Two AAA cells lie side by side, head to tail, and springs push each forward with 5.7 N. This part joins them in series at the front.

Datum: midway between the cells' axes, on the part's face toward them.
- Axes 5.9 mm to each side. The cells' ends must touch 1.3 mm ahead of the face.
- On one side the plus pip, up to 3.8 mm across, comes through an opening 4.6 mm wide in plastic shoulders. They reach 0.4 mm further toward the cell than the contact may, so that a flat minus end can't touch it.
- The slot is 18.8 mm wide and 0.5 mm deep, entered from below; its ceiling lies 5.6 mm above the axes and its guides end 3.4 mm below them. Ribs support the back.
- No glue or screws; damp air.
- Needed: 300,000 a year.

A flat strip would never reach the cells, which stop 1.3 mm ahead of it. So each cell gets a pressed dimple 1.3 mm high. Its flat tip is 2 mm across and its sides slope at 45°, which makes the base 4.6 mm wide, as wide as the opening in the shoulders.

The cells bring their own springs and ribs stand behind the plate, so it need not flex. DC01 steel of 0.4 mm is enough. It is stamped in one die, and nickel plating gives a clean contact and keeps off rust.

The plate is 18.6 mm wide and 9 mm high and fills the slot's height. A tooth on each edge bites 0.2 mm into the plastic, so that it stays in when the cells are out. Corners of 0.5 mm radius ease it into the slot, and a 1.5 mm hole in the middle locates the strip in the die.

CAD program (CadQuery, mm):

```python
"""Bridge contact."""

import cadquery as cq

PLATE = 1.1
SEAM = 17.7
PLAY = 0.1
BED = 4.5
DECK = SEAM - BED
BAY_TOP = DECK - PLATE
CELL_Y = 5.9
CELL_Z = 6.5
STRIP = 0.4
CONTACT_W = 7
BRIDGE_Z, DIMPLE_D, DIMPLE_H, PILOT_D, CONTACT_R = 3.1, 2, 1.3, 1.5, 0.5
TOOTH_AT = 1
TOOTH_L = 1.5
TOOTH_BITE = 0.2
BRIDGE_W = 2 * CELL_Y + CONTACT_W


def toothed_edge(width, lead, tail):
    """A contact's edge for a slot of that width, from the end that goes in first."""
    x, way = width / 2 - PLAY, 1 if tail > lead else -1
    tip = lead + way * (TOOTH_AT + TOOTH_L)
    return [(x, lead), (x, lead + way * TOOTH_AT), (width / 2 + TOOTH_BITE, tip), (x, tip), (x, tail)]


def contact_outline(width, lead, tail):
    edge = toothed_edge(width, lead, tail)
    return edge + [(-x, y) for x, y in reversed(edge)]


def make_bridge_contact():
    """Its back lies flat on z = 0, so the datum is at z = 0.4; +Y points up, and a dimple for each cell rises toward +Z."""
    blank = (
        cq.Workplane("XY")
        .polyline(contact_outline(BRIDGE_W, BAY_TOP - CELL_Z, BRIDGE_Z - CELL_Z))
        .close()
        .extrude(STRIP)
        .edges("|Z and (<Y or >Y)")
        .fillet(CONTACT_R)
        .faces(">Z")
        .workplane(origin=(0, 0, 0))
        .hole(PILOT_D)
    )
    dimples = (
        cq.Workplane("XY")
        .pushPoints([(CELL_Y, 0), (-CELL_Y, 0)])
        .eachpoint(cq.Solid.makeCone(DIMPLE_D / 2 + DIMPLE_H, DIMPLE_D / 2, DIMPLE_H))
    )
    return blank.union(dimples.translate((0, 0, STRIP))).cut(dimples)


result = make_bridge_contact()
```
